- On each side of a tilting vacuum carrier, this part links the central fork plate to an arm with a suction cup at its end.
- Datum: the carrier's centre line; distances run sideways.
- Fork plate: outer face at 35, square to the part.
- Cup arm: 30 x 30 box section, 4 wall. Its centre line meets this part's at 150 and leads forward, 26 degrees outward from straight ahead.
- An 8 thick lug for a second cup is welded flat underneath, from 70 to 126.
- A nylon pad, 40 in diameter, on an M6 stud faces backward at 138; a knob on an M6 stud stands on top at 120.
- Load: 800 N down at the arm's cup, 241 ahead of this part and 267 from the centre line.
- Left and right should be the same piece: 120 a year.

The cup's pull both bends and twists this part, which suits a closed section. Matching the arm's 30 x 30 x 4 box lets the two meet in a plain mitre.

At the fork plate the bending moment is 800 x 232 = 186 N m, or 70 MPa, and the twist is 800 x 241 = 193 N m, or 37 MPa in shear. S355 has ample reserve there, also for the weld.

The arm turns off by 64 degrees, so the end is cut at half of that, 32 degrees from square. Both cut faces then have the same outline and the weld runs all round. On the back face the seam lies at 159.4 and the pad's rim at 158, so the pad would sit on the bead. The weld is therefore ground flush there, before painting. Even if it has fused only half the wall's depth, the twist puts 2 x 37 = 74 MPa of shear on it, which it bears easily. The centre line is 115 long.

The 4 mm wall holds M6 threads directly. The knob's thread is cut in both top and bottom walls, so the piece can be turned over for the other side. It is sawn from stock and drilled in a jig before welding, as the lug will cover the lower thread.

The part in FreeCAD (millimetres):

```python
"""Cross tube. Its origin is the middle of the mitre with the cup arm."""

import math
import FreeCAD as App
import Part
from FreeCAD import Vector

FORK_Y = 27
FORK_T = 8
KNOB_Y, CARRIER_PAD_Y = 120, 138
CARRIER_W = 30
CARRIER_WALL = 4
CARRIER_Y = 150
CUP_ARM_ANGLE = 26
UP = Vector(0, 0, 1)
DOWN = Vector(0, 0, -1)
FAR = Vector(0, 1, 0)


def rounded_bar(w, h, r, x, length):
    """A bar along x with its four long edges rounded."""
    bar = Part.makeBox(length, w, h, Vector(x, -w / 2, -h / 2))
    return bar.makeFillet(r, [e for e in bar.Edges if abs(e.Length - length) < 1e-6])


def box_section(w, h, wall, x, length):
    outside = rounded_bar(w, h, 2 * wall, x, length)
    return outside.cut(rounded_bar(w - 2 * wall, h - 2 * wall, wall, x, length))


tube = box_section(CARRIER_W, CARRIER_W, CARRIER_WALL, FORK_Y + FORK_T - CARRIER_Y, CARRIER_Y)

mitre_x = CARRIER_W * math.tan(math.radians((90 - CUP_ARM_ANGLE) / 2))
waste = Part.Face(Part.makePolygon([
    Vector(-mitre_x, -CARRIER_W, -CARRIER_W),
    Vector(CARRIER_Y, -CARRIER_W, -CARRIER_W),
    Vector(CARRIER_Y, CARRIER_W, -CARRIER_W),
    Vector(mitre_x, CARRIER_W, -CARRIER_W),
    Vector(-mitre_x, -CARRIER_W, -CARRIER_W),
])).extrude(Vector(0, 0, 2 * CARRIER_W))
tube = tube.cut(waste)  # the seam is ground flush on the back face, for the pad

for y, to in ((CARRIER_PAD_Y, FAR), (KNOB_Y, UP), (KNOB_Y, DOWN)):
    tube = tube.cut(Part.makeCylinder(6 / 2, CARRIER_W, Vector(y - CARRIER_Y, 0, 0), to))  # M6 for the pad, and on either hand for the knob

result = tube
Part.show(result)
```
